- Watertight cup under the mode key of a pool cleaner; it holds a small circuit board with lamps.
- Datum: the cup's axis and the floor of its pocket, z up.
- Pocket in the deck: 57 across, 14 deep, floor 2.5 thick. The floor has two 3.5 holes at (±19, 0) and a 15.2 hole at (9, −9).
- Board: 48 across, 1.6 thick, underside at z 9, with 2.5 holes at (−12, −12) and (12, 12).
- Lead: 5 across, leaves downward at (9, −9). Resin is poured round it up to the board.
- A clear polycarbonate window, 2 thick, closes the cup at z 14 and must be joined tight. Its locating rib is 52 across and 1.2 deep.
- Pressure: 0.3 bar at 3 m.
- 20,000 a year.

The window is polycarbonate and must never leak, so the cup is moulded in the same material and welded to it by ultrasound. A flat rim would not weld tight, so the rim has an energy director: an unbroken ridge 0.6 mm wide and 0.4 mm high along its middle, 54.4 mm across, which melts into the joint. That leaves the lead as the only way in for water. The model shows the cup as moulded, 14.4 mm high with the ridge; the weld brings the window down to the rim at 14 mm.

The cup is 56 mm across at the foot and 56.5 at the rim, with walls about 2.1 mm thick and a 2 mm floor. Two bosses at ±19 mm take screws from below. Their pilot holes are blind, 7.6 mm deep under a boss 9 mm high, so they don't open into the cup. Two slimmer bosses carry the board at the same height.

The pilots are 2.5 mm for 2.9 mm screws and 1.9 mm for 2.2 mm ones. Tighter holes would leave a lasting hoop stress, under which polycarbonate cracks.

The lead's hole is 5.1 mm, close enough on a 5 mm lead to dam the resin, and flared below so that the jacket isn't bent over an edge.

The model, in CadQuery:

```python
"""Key pod. The sealed cup under the key, as moulded, with the energy director on its rim; origin under its floor."""

import math
import cadquery as cq

SIDES = (-1, 1)
DRAFT = 1
LEAST_DRAFT = 0.6
MID_BOSS = 6.4
TINY_BOSS = 5
MID_PILOT_PC, TINY_PILOT_PC = 2.5, 1.9  # wider in polycarbonate, which cracks under a lasting hoop stress
DIRECTOR_HIGH, DIRECTOR_WIDE = 0.4, 0.6  # the energy director of the ultrasonic weld
KEY_Z = 240
POD_Z = 226
POD_R = 28
POD_SCREW = 19
KEY_BOARD_Z = 235
KEY_BOARD_SCREWS = ((-12, -12), (12, 12))
POD_CABLE = (9, -9)
LEADS = {"left sonar": 4, "right sonar": 4, "charging": 5, "tether": 6, "key": 5}  # diameters


def tan(degrees):
    return math.tan(math.radians(degrees))


def post(d, z0, z1, at=(0, 0), draft=0):
    """A round post, d across at z0, that narrows toward z1 by the draft."""
    end = d / 2 - abs(z1 - z0) * tan(draft)
    return turned([(0, z0), (d / 2, z0), (end, z1), (0, z1)]).translate((*at, 0))


def pilot(d, z0, z1, at=(0, 0)):
    """A screw's pilot hole, d across at half its depth, with a lead-in at z0."""
    lead, taper = math.copysign(0.4, z1 - z0), abs(z1 - z0) / 2 * tan(LEAST_DRAFT)
    points = [(0, z0), (d / 2 + 0.4, z0), (d / 2 + taper, z0 + lead), (d / 2 - taper, z1), (0, z1)]
    return turned(points).translate((*at, 0))


def turned(points):
    """Corners (r, z) revolved about z."""
    return cq.Workplane("XZ").polyline(points).close().revolve(360, (0, 0), (0, 1))


def director(r, z):
    """The ridge that melts in an ultrasonic weld, round z."""
    return turned([(r - DIRECTOR_WIDE / 2, z), (r + DIRECTOR_WIDE / 2, z), (r + 0.05, z + DIRECTOR_HIGH), (r - 0.05, z + DIRECTOR_HIGH)])


def pod_room():
    """The pod's inside, round the bosses of its screws and its board."""
    room = turned([(0, 2), (POD_R - 2.1, 2), (POD_R - 1.85, high), (0, high)]).faces("<Z").edges().fillet(0.8)
    for s in SIDES:
        room = room.cut(post(MID_BOSS, seat, 1, (s * POD_SCREW, 0), -DRAFT))
    for at in KEY_BOARD_SCREWS:
        room = room.cut(post(TINY_BOSS, seat, 1, at, -DRAFT))
    return room


high, seat, lead = KEY_Z - POD_Z, KEY_BOARD_Z - POD_Z, LEADS["key"] / 2 + 0.05
part = turned([(0, 0), (POD_R, 0), (POD_R + 0.25, high), (0, high)]).faces("<Z").edges().fillet(1.5)
part = part.cut(pod_room())
part = part.union(director(POD_R - 0.8, high))  # along the middle of the rim; it melts into the window
for s in SIDES:
    part = part.cut(pilot(MID_PILOT_PC, 0, 7.6, (s * POD_SCREW, 0)))
for at in KEY_BOARD_SCREWS:
    part = part.cut(pilot(TINY_PILOT_PC, seat, 2.5, at))
cable = turned([(0, 0), (lead + 1, 0), (lead + 0.3, 0.4), (lead, 1.1), (lead, 3), (0, 3)])
part = part.cut(cable.translate((*POD_CABLE, 0)))  # flared, and close on the lead as a dam for the resin

result = part
```
